Inside a robot's forearm, a long shaft takes the last axis's drive from the gearbox to the wrist. Datum is its rear end. A gear wheel with a 17.87 mm bore is fixed for good on its first 29 mm, with a 6 mm key. A lip seal for 18 mm runs on it from 30 to 33 mm. From there on it turns inside another shaft with a 22 mm bore.

In front, the wrist brings a stub with 16 involute teeth of module 0.8 and 20 degrees pressure angle, which lie 873 to 891 mm from the datum. They measure 14.4 mm across the tips, and are cut 0.05 mm thin for play. The stub is thinner than its teeth up to 901 mm. It must plug in and out whenever the wrist is changed.

Torque peaks at 10.6 N m, speed at 2,620 rpm. Grease stands behind the rear end and must not run through to the wrist. We need 1,500 a year.

Speed decides this shaft more than torque. Hinged at its ends, a solid 18 mm bar 893 mm long would whirl near 2,730 rpm, too close to 2,620. A tube of 18 x 3.5 mm gets to about 3,200 and leaves 2 mm of air all round inside the outer shaft.

I take drawn C45 tube, ground to 17.9 mm. Inside the front end is a broached spline, 18 mm long, of which 16 mm engage the stub. Behind it a 15 mm relief lets the broach's chips go. The wall there is 1.45 mm, and 10.6 N m gives it 19 MPa of shear.

At the rear, a milled seat takes a 16 mm key, and the wheel is shrunk over it. The seal's track, from 26 to 40 mm, is induction hardened. A 12 mm counterbore takes a rubber cap that keeps grease out of the bore. The front end is coned, so that it slips through seals without cutting them.

The part in CadQuery (millimetres):

```python
"""Inner shaft."""

from math import acos, cos, degrees, pi, radians, sin, tan
import cadquery as cq


def polar(radius, angle):
    return radius * cos(radians(angle)), radius * sin(radians(angle))


LEAD_IN = 0.5
TIGHT = 0.02
SEAL_LEAD = (1.5, 3)
FOREARM_LENGTH = 1016
KEY_SINK = 2.5
TUBE_GROUND = 0.1
QUILL = 18
PRESSURE_ANGLE = 20
BEARINGS = {"6806": (30, 42, 7)}

GEARBOX_BACK = -80
TAIL_BEARING = GEARBOX_BACK - BEARINGS["6806"][2]
J6_WHEEL_AT = TAIL_BEARING
SHANK_TAIL = -202
SPLINE_LENGTH = 18
SPLINE_RELIEF = 4
HOB_RUN_OUT = 10
SHAFT_FLOAT = 2
LONG_KEY = 16
KEY_WIDTH = 6
QUILL_WALL, QUILL_KEY, QUILL_PLUG = 3.5, 15, (12, 4)  # the plug keeps the gearbox's grease out of the bore
SPLINE_MODULE, SPLINE_TEETH, SPLINE_BORE = 0.8, 16, 12
QUILL_LENGTH = FOREARM_LENGTH + SHANK_TAIL - HOB_RUN_OUT + SHAFT_FLOAT - J6_WHEEL_AT
SOCKET_START = QUILL_LENGTH - SPLINE_LENGTH
QUILL_RELIEF = (15, SOCKET_START - SPLINE_RELIEF, SOCKET_START)
QUILL_SEAT = QUILL - TUBE_GROUND
QUILL_BORE = QUILL - 2 * QUILL_WALL
QUILL_SECTION = [
    (QUILL_SEAT / 2 - LEAD_IN, 0),
    (QUILL_SEAT / 2, LEAD_IN),
    (QUILL_SEAT / 2, QUILL_LENGTH - SEAL_LEAD[1]),
    (QUILL_SEAT / 2 - 0.75, QUILL_LENGTH),
    (SPLINE_BORE / 2 + LEAD_IN, QUILL_LENGTH),
    (SPLINE_BORE / 2, QUILL_LENGTH - LEAD_IN),
    (SPLINE_BORE / 2, QUILL_RELIEF[1]),
    (QUILL_BORE / 2, QUILL_RELIEF[1]),
    (QUILL_BORE / 2, QUILL_PLUG[1]),
    (QUILL_PLUG[0] / 2, QUILL_PLUG[1]),
    (QUILL_PLUG[0] / 2, LEAD_IN),
    (QUILL_PLUG[0] / 2 + LEAD_IN, 0),
]


def half_gap(module, pitch_radius, radius, backlash):
    """Half the angle between two involute teeth at that radius, in radians."""
    involute = lambda angle: tan(angle) - angle
    pressure = radians(PRESSURE_ANGLE)
    return (pi * module / 2 + backlash) / (2 * pitch_radius) - involute(pressure) + involute(acos(min(1, pitch_radius * cos(pressure) / radius)))


def socket_corners(module, teeth, bore):
    """The broached outline of an inner spline. The play comes off the stub's teeth."""
    pitch, step = module * teeth / 2, 360 / teeth
    flank = [(r, step / 2 - degrees(half_gap(module, pitch, r, 0))) for r in (bore / 2 - 0.1, pitch, pitch + 0.6 * module, pitch + 1.2 * module)]
    return [polar(r, k * step + way * half) for k in range(teeth) for way in (-1, 1) for r, half in flank[::-way]]


shaft = cq.Workplane("XZ").polyline(QUILL_SECTION).close().revolve(360, (0, 0, 0), (0, 1, 0))

relief = (
    cq.Workplane("XY", origin=(0, 0, QUILL_RELIEF[1]))
    .circle(QUILL_RELIEF[0] / 2)
    .extrude(SPLINE_RELIEF)
)
socket = (
    cq.Workplane("XY", origin=(0, 0, SOCKET_START))
    .polyline(socket_corners(SPLINE_MODULE, SPLINE_TEETH, SPLINE_BORE))
    .close()
    .extrude(SPLINE_LENGTH)
)
key_seat = (
    cq.Workplane("YZ", origin=(QUILL / 2 - KEY_SINK, 0, QUILL_KEY))
    .slot2D(LONG_KEY - TIGHT, KEY_WIDTH - TIGHT, 90)
    .extrude(KEY_SINK + 0.2)
)

result = shaft.cut(relief).cut(socket).cut(key_seat)
```
